Design the piston for a double-acting air cylinder with a 6 mm bore and 10 mm stroke, at up to 0.7 MPa.

The two end covers are 23.1 mm apart. A 2.5 mm thick rubber washer, 5 mm across, cushions each end. The front one is held on the rod; the rear one has a 2.5 mm hole and must stay on the piston. From your front face, which is the datum, the rod enters with an M2 stud 4.5 mm long and tightens against that face on a shoulder 2.66 mm across.

The piston carries a seal of 6 × 3.6 × 1 mm. It must stay at least 1 mm behind the front face, because the smooth bore ends there when the cushion is squeezed. It also carries a ring magnet of 5.5 × 4 × 2 mm, kept on by a pressed ring with a 3 mm hole, 1.7 mm thick. The rear cover has a pocket 3.4 mm wide and 2.1 mm deep. A fitter must be able to hold the piston from behind. The stop blow is 37 N, and we make 1,500 a year.

Taking the stroke and two washers from 23.1 mm leaves 8.1 mm between the washers' seats. Everything is turned on one axis from C360 brass, which cuts small threads and grooves cleanly.

The head is 5.85 mm across and 4.2 mm long. Its seal groove starts 1.45 mm behind the face. Next comes a 3.8 mm hub, 2.2 mm long, so the magnet sits in adhesive and carries no blow. A 3.05 mm boss grips the pressed ring by 0.05 mm.

The rear washer snaps into a 2.6 mm groove behind a small lip. The lip stands 0.6 mm past the washer and enters the cover's pocket, with 1.5 mm left for squeeze.

The M2 thread is blind, so no air leaks through the piston. Its mouth isn't countersunk, since the rod's shoulder is narrow. A 1.5 mm hexagon socket is broached in the rear end. The wall at its corners is only 0.43 mm under the washer's groove, so tightening torque must stay low.

The model, in CadQuery:

```python
"""Piston 6."""

import math
import cadquery as cq

BORES = (6, 10, 16)


def by_bore(*values):
    """One value for each of the 6, 10 and 16 mm slides."""
    return dict(zip(BORES, values))


PITCH = {1: 0.25, 1.2: 0.25, 1.4: 0.3, 2: 0.4, 2.5: 0.45, 3: 0.5, 4: 0.7, 5: 0.8}
TAP_DRILL = {2: 1.6, 2.5: 2.05, 3: 2.5, 4: 3.3, 5: 4.2}
THREAD_SINK = 1.2  # countersink at a thread's mouth, in diameters
CHIP_ROOM = 2  # drilled depth under a blind thread, in pitches
DRILL_POINT = 140
BREAK = 0.3  # chamfer on edges, and lead-in on mouths and spigots
FINE_BREAK = 0.15  # on edges beside a narrow bearing face
ROD_D = by_bore(3, 4, 6)
STUD_M = by_bore(2, 3, 4)  # into the piston
STUD_L = by_bore(4.5, 5, 7)
PILOT_L = by_bore(0, 3, 3.5)  # of the rod inside the piston
GASKET_D = by_bore(None, 2.5, 4.5)  # O-ring between rod and piston
PISTON_PLAY = 0.15
HEAD_L = by_bore(4.2, 5.6, 7)
PISTON_SEAL_D = by_bore(3.6, 6.5, 13)  # root of the groove
PISTON_SEAL_W = by_bore(1, 1.4, 1.5)
PISTON_SEAL_AT = by_bore(2.1, 3.7, 3.5)  # behind the piston's face: it stays in the honed bore as the front bumper gives
PISTON_KEY = by_bore(1.5, 2.5, 4)  # hexagon socket in the boss, for an ISO 2936 key
KEY_DEPTH = by_bore(2, 3, 4)
KEY_PILOT = (0.1, 0.6)  # the broach's hole: over the flats, and beyond the socket
MAGNET_HOLE = by_bore(4, 6, 8)
MAGNET_T = by_bore(2, 2.5, 4)
MAGNET_PLAY = 0.2  # twice the magnet's tolerance, filled with adhesive
BOSS_D = by_bore(3, 5, 7)  # the holder's reamed hole
HOLDER_T = by_bore(1.7, 2.4, 3)
HOLDER_GRIP = 0.05
BUMPER_T = by_bore(2.5, 3, 3)  # as soft as the stroke's tolerance allows, to ease the blow at a stop
BUMPER_HOLE = by_bore(2.5, 3.9, 5.9)
BUMPER_STRETCH = 0.1  # of the rear bumper in its groove
LIP_L = 0.6  # keeps the rear bumper on the boss
LIP_PLAY = 0.05  # in the holder, which it leads onto the boss
SEAL_ROOM = 0.3  # beside a profile seal in its groove
HUB_END = {b: HEAD_L[b] + MAGNET_T[b] + MAGNET_PLAY for b in BORES}
PISTON_L = {b: HUB_END[b] + HOLDER_T[b] for b in BORES}
BOSS_END = {b: PISTON_L[b] + BUMPER_T[b] + LIP_L for b in BORES}
PISTON_THREAD = {b: PILOT_L[b] + STUD_L[b] + 1.5 * PITCH[STUD_M[b]] for b in BORES}


def half_section(outline):
    """Half section of a round shape from its outline of (diameter, z), closed along the axis."""
    points = [(d / 2, z) for d, z in outline]
    first = [(0, points[0][1])] if points[0][0] else []
    last = [(0, points[-1][1])] if points[-1][0] else []
    return cq.Workplane("XZ").polyline([*first, *points, *last]).close()


def ring_section(inner, outer, middle, width):
    """Half section of a groove or a flat ring."""
    return cq.Workplane("XZ").moveTo((inner + outer) / 4, middle).rect((outer - inner) / 2, width)


def turned(section):
    """The round shape of a half section."""
    return section.revolve(360, (0, 0, 0), (0, 1, 0))


def hole(outline):
    """The room of a round hole that is sunk from z = 0."""
    return turned(half_section(outline))


def point_length(d):
    return d / 2 / math.tan(math.radians(DRILL_POINT / 2))


def drilled_depth(m, depth):
    return depth + CHIP_ROOM * PITCH[m]


def sunk(d, by=BREAK):
    """Outline of a hole's chamfered mouth."""
    return [(d + 2 * by, 0), (d, -by)]


def pointed(d, depth):
    """Outline of a drilled hole's end."""
    return [(d, -depth), (0, -depth - point_length(d))]


def thread_mouth(m):
    return sunk(m, (THREAD_SINK - 1) * m / 2)


def tapped(m, depth, drilled):
    """The room of a thread with its countersink and its core hole."""
    return hole([*thread_mouth(m), (m, -depth), (TAP_DRILL[m], -depth), *pointed(TAP_DRILL[m], drilled)])


def piston_outline(b):
    """Head, hub for the magnet, boss for the holder, and lip for the rear bumper."""
    head, hub, c = b - PISTON_PLAY, MAGNET_HOLE[b] - MAGNET_PLAY, BREAK
    boss, lip, step = BOSS_D[b] + HOLDER_GRIP, BOSS_D[b] - LIP_PLAY, -PISTON_L[b] - BUMPER_T[b] / 2
    return [(head - 2 * c, 0), (head, -c), (head, c - HEAD_L[b]), (head - 2 * c, -HEAD_L[b]), (hub, -HEAD_L[b]), (hub, -HUB_END[b]),
            (boss, -HUB_END[b]), (boss, -PISTON_L[b]), (lip, step), (lip, c - BOSS_END[b]), (lip - 2 * c, -BOSS_END[b])]


def key_pilot(b):
    """Diameter and depth of the hole in which the socket is broached."""
    return PISTON_KEY[b] + KEY_PILOT[0], KEY_DEPTH[b] + KEY_PILOT[1]


b = 6

m, thread = STUD_M[b], PISTON_THREAD[b]
piston = (
    turned(half_section(piston_outline(b)))
    .cut(turned(ring_section(PISTON_SEAL_D[b], b, -PISTON_SEAL_AT[b], PISTON_SEAL_W[b] + SEAL_ROOM)))
    .cut(turned(ring_section(BUMPER_HOLE[b] + BUMPER_STRETCH, b, -PISTON_L[b] - BUMPER_T[b] / 2, BUMPER_T[b])))
)
if GASKET_D[b]:  # drilled through, with a pilot bore in which the gasket seals
    piston = piston.cut(tapped(m, thread, BOSS_END[b])).cut(hole([*sunk(ROD_D[b]), (ROD_D[b], -PILOT_L[b])]))
else:  # blind, with a plain mouth that leaves the rod's narrow shoulder its seat
    piston = piston.cut(hole([(m, 0), (m, -thread), (TAP_DRILL[m], -thread), *pointed(TAP_DRILL[m], drilled_depth(m, thread))]))

# Hexagon socket: a key here tightens the piston, and holds the rod while nuts are tightened on its front end
pilot, depth = key_pilot(b)
pilot_hole = (
    hole([*sunk(pilot, FINE_BREAK), *pointed(pilot, depth)])
    .rotate((0, 0, 0), (1, 0, 0), 180)
    .translate((0, 0, -BOSS_END[b]))
)
socket = (
    cq.Workplane("XY", origin=(0, 0, -BOSS_END[b]))
    .polygon(6, PISTON_KEY[b] / math.cos(math.pi / 6))
    .extrude(KEY_DEPTH[b])
)
piston = piston.cut(pilot_hole).cut(socket)

result = piston
```
